The nose of our mower has shallow recesses on both sides of its centre line, and they need trim that looks like a ventilation grille. No air passes; the bed behind is closed, black ASA. This piece fills the uppermost recess. The recess is about 73 mm long and 29 mm high, square at its inner end, with corners of 13.5 mm radius at its outer end. It is 1.5 mm deep in the middle. The shell around it also curves from top to bottom, at a radius of roughly 100 mm, so along most of its upper edge the recess is only about 0.3 mm deep. Its walls run straight forward, the way the mould opens, and not square to the bed, which leans back by about 30 degrees. The bed is curved along its length only, at a radius of roughly 200 mm. One part should serve left and right. It will be bonded in place and must not stand proud, where branches could catch it. Expect sun, rain and a garden hose. 4,000 a year.

Since nothing flows through it, this is a thin sheet with a pattern of holes. I take 0.8 mm aluminium 5052, which resists weather and rolls easily. With 0.1 mm of adhesive it takes 0.9 mm. In a recess 1.5 mm deep in the middle, and so only about 0.3 mm along the upper edge, the strip would stand about 0.6 mm proud there, where a branch can catch it. So I ask the shell's designer to sink this recess by 0.8 mm, to 2.3 mm in the middle, and to thicken the shell by 0.8 mm behind it, which keeps the wall under the bed as thick as before. The upper edge is then about 1.1 mm deep, and the strip lies about 0.2 mm below the surface there and 1.4 mm in the middle. The model below counts on that depth; the strip's own shape doesn't depend on it.

The outline is 26 mm high and about 70 long, which leaves a nominal 1.5 mm all round for the recess's tolerance. Because the recess's walls aren't square to its bed, only about 0.3 mm of that is left midway along the upper edge; the strip still goes in. It is symmetrical about its long axis, so the same part fits both sides.

A laser cuts outline and holes in one go, without a punch tool. The holes are 2.6 mm across at a staggered pitch of 3.8, with 1.2 mm of metal between them, and they stay at least 0.9 mm from the edge so that the rim is unbroken. The strip is then rolled to the bed's radius, so the adhesive doesn't have to hold it bent, and tumbled to take off the burrs.

CAD program (CadQuery, mm):

```python
"""Grille A. Perforated strip, rolled to the hood; its underside touches z = 0 in the middle."""

import math
import cadquery as cq

GRILLE_T, GRILLE_HOLE, GRILLE_PITCH, BOND = 0.8, 2.6, 3.8, 0.1
length, high = 70, 26
radius = 200 + BOND


def grille_outline():
    """A patch in the flat: square at its inner end, round at its outer end."""
    return cq.Workplane("XY").box(length, high, 20).edges("|Z and >X").fillet(high / 2 - 1)


def grille_holes():
    """Staggered holes that keep a web to the patch's edge."""
    room, rise, spots = high / 2 - GRILLE_HOLE / 2 - 0.9, GRILLE_PITCH * math.sin(math.radians(60)), []
    for row in range(-3, 4):
        for step in range(20):
            u, v = 2.4 - length / 2 + (step + row % 2 / 2) * GRILLE_PITCH, row * rise
            if math.hypot(max(u - (length - high) / 2, 0), v) <= room:
                spots.append((u, v))
    return spots


patch = (
    cq.Workplane("XZ", origin=(0, 20, -radius))
    .circle(radius + GRILLE_T)
    .circle(radius)
    .extrude(40)
    .intersect(grille_outline())
)

hole = cq.Workplane("XY", origin=(0, 0, radius)).cylinder(3, GRILLE_HOLE / 2).val()
holes = cq.Compound.makeCompound(
    [hole.moved(cq.Location((0, v, -radius), (0, 1, 0), math.degrees(u / radius))) for u, v in grille_holes()]
)

result = patch.cut(cq.Workplane(obj=holes))
```
